Under the nose of a robot mower's painted ASA shell is a flat arch, 464 mm wide at its top before its corners are rounded to 14 mm, 61 mm above the ground. We want a separate strip that closes most of it and takes the scrapes from kerbs and stones, leaving at least 38 mm to the ground. In plan the nose is an arc of 1,150 mm radius. The shell offers four M5 threads in bosses that end level with the top of the arch, 19.3 mm behind the nose's face, at 70 and 200 mm to each side of the middle. Steady pushes reach 45 N before the mower backs off. It lives in sun and frost, and owners should be able to replace it. Make 10,000 a year.

Scrapes show least on a part that is coloured right through, and PP is tough and cheap to replace. It must be a UV-stabilised impact copolymer, as plain PP turns brittle in frost and in the sun. A moulded strip, 17.7 mm high and 3 mm thick at the top, follows the nose about 1 mm behind its face at the top edge, and ends 43 mm above the ground.

A flange along the top, which reaches 15 mm back from the strip's face, stiffens it. Each tab can turn on its one screw, so between the inner screws, 140 mm apart, 45 N in the middle bends the strip by up to 45 x 140 / 4 = 1,580 N mm, or some 12 MPa. The outer screws take about a third of that off, which leaves some 8 MPa. Such PP yields at about 25 MPa, but at only about half of that in hot sun, at 60 °C, so there a flange 4 mm shallower, which leaves some 15 MPa, could let a steady push bend the strip for good. Ours can't go much deeper, as the casters swing close behind it. A stone hit at full speed is harder and still has to be tested.

Four tabs reach back to the threads, each with two gussets. The inner holes are round. The outer ones are slots with 1 mm of play each way, because PP and ASA expand differently: over 130 mm and 40 K that is about 0.3 mm, and moulding tolerance comes on top. The strip's upper corners lie 223 mm from the middle, 1.6 mm inside the point where the arch's corners begin to round. With 4 mm more at each end they would clear the rounded corners by less than 0.1 mm, and touch before that play is used up.

The model, in CadQuery:

```python
"""Nose lip. The dark strip in the arch of the nose, with four gusseted tabs.

x points forward, y left and z up from the ground; x = 0 lies 417.2 mm behind the nose's foremost point, which is at the top of the arch.
Distances behind the nose's face count from the full arc of 1,150 mm, which lies 0.7 mm ahead of the drafted face at this height.
"""

import math
import cadquery as cq

WALL, THIN = 3, 2.5
DRAFT, FINE_DRAFT = 1.5, 0.7
CLEAR_D = {3: 3.4, 4: 4.5, 5: 5.5, 6: 6.6}
SIDES = (-1, 1)
NOSE_X = 420
NOSE_R = 1150
NOSE_LEAN = 5
SKIRT_Z = 36
LIP_HALF, LIP_Z, LIP_TOP, LIP_BACK = 232, 43, 61, 1.5
LIP_EDGE = LIP_TOP - 0.3
LIP_SCREW_Y, LIP_SCREW_BACK, LIP_INSERT, LIP_SLOT = (70, 200), 20, (5, 8), 2  # the outer screws stand in slots
CASTER_AT = (335, 140)


def tan(angle):
    return math.tan(math.radians(angle))


def both(points):
    return [(x, s * y) for x, y in points for s in SIDES]


def rib(front, back, y, tip, root, t, slope=0):
    """A drafted rib along x, t thick at its root; with a slope, the back end falls back by so much at the tip."""
    lean = abs(root - tip) * tan(FINE_DRAFT)
    tip_front, tip_back = front - lean, back + lean + slope
    return (
        cq.Workplane("XY", origin=(0, 0, root))
        .moveTo((front + back) / 2, y)
        .rect(front - back, t)
        .workplane(offset=tip - root)
        .moveTo((tip_front + tip_back) / 2, y)
        .rect(tip_front - tip_back, t - 2 * lean)
        .loft(ruled=True)
    )


def nose_centre(z):
    return NOSE_X - NOSE_R - (z - SKIRT_Z) * tan(NOSE_LEAN)


def behind_nose(y, back):
    """The point that lies so far behind the nose's face, at the top of the lip."""
    return nose_centre(LIP_TOP) + math.sqrt((NOSE_R - back) ** 2 - y**2), y


LIP_SCREWS = both([behind_nose(y, LIP_SCREW_BACK) for y in LIP_SCREW_Y])


def nose_band(z0, z1, outer, inner):
    """A strip that follows the nose, between two distances behind its face."""
    lean = abs(z1 - z0) * tan(1)
    return (
        cq.Workplane("XZ")
        .polyline([
            (NOSE_R - inner + lean, z0),
            (NOSE_R - outer - lean, z0),
            (NOSE_R - outer, z1),
            (NOSE_R - inner, z1),
        ])
        .close()
        .revolve(360, (0, 0, 0), (0, 1, 0))
        .rotate((0, 0, 0), (0, 0, 1), 180)
        .translate((nose_centre(LIP_TOP), 0, 0))
    )


top = LIP_EDGE

# clear of the arch's rounded corners
span = (
    cq.Workplane("YZ", origin=(CASTER_AT[0], 0, 0))
    .polyline([
        (-LIP_HALF + 10, LIP_Z - 1),
        (LIP_HALF - 10, LIP_Z - 1),
        (LIP_HALF - 9, top + 1),
        (-LIP_HALF + 9, top + 1),
    ])
    .close()
    .extrude(100)
)
lip = (
    nose_band(LIP_Z, top, LIP_BACK, LIP_BACK + WALL)
    .union(nose_band(top - THIN, top, LIP_BACK + 1, LIP_BACK + 15))  # the flange is as deep as the casters' swing allows
    .intersect(span)
)

for x, y in LIP_SCREWS:
    tab = (
        cq.Workplane("XY", origin=(x + 2, y, top))
        .placeSketch(cq.Sketch().rect(22, 26).vertices().fillet(3))
        .extrude(-THIN, taper=DRAFT)
    )
    boss = cq.Workplane("XY", origin=(x, y, top)).circle((LIP_INSERT[0] + 6) / 2).extrude(LIP_TOP - top)
    lip = lip.union(tab).union(boss)
    for s in SIDES:
        front = behind_nose(y + s * 9, LIP_BACK + 1.6)[0]
        lip = lip.union(rib(front, x - 7, y + s * 9, LIP_Z + 3, top - 1, 2, 19))

holes = (
    cq.Workplane("XY", origin=(0, 0, top - THIN))
    .pushPoints(LIP_SCREWS[:2])
    .circle(CLEAR_D[LIP_INSERT[0]] / 2)
    .extrude(LIP_TOP - top + THIN)
)
slots = (
    cq.Workplane("XY", origin=(0, 0, top - THIN))
    .pushPoints(LIP_SCREWS[2:])
    .slot2D(LIP_SLOT + CLEAR_D[LIP_INSERT[0]], CLEAR_D[LIP_INSERT[0]], 90)
    .extrude(LIP_TOP - top + THIN, taper=-FINE_DRAFT)
)

result = lip.cut(holes).cut(slots)
```
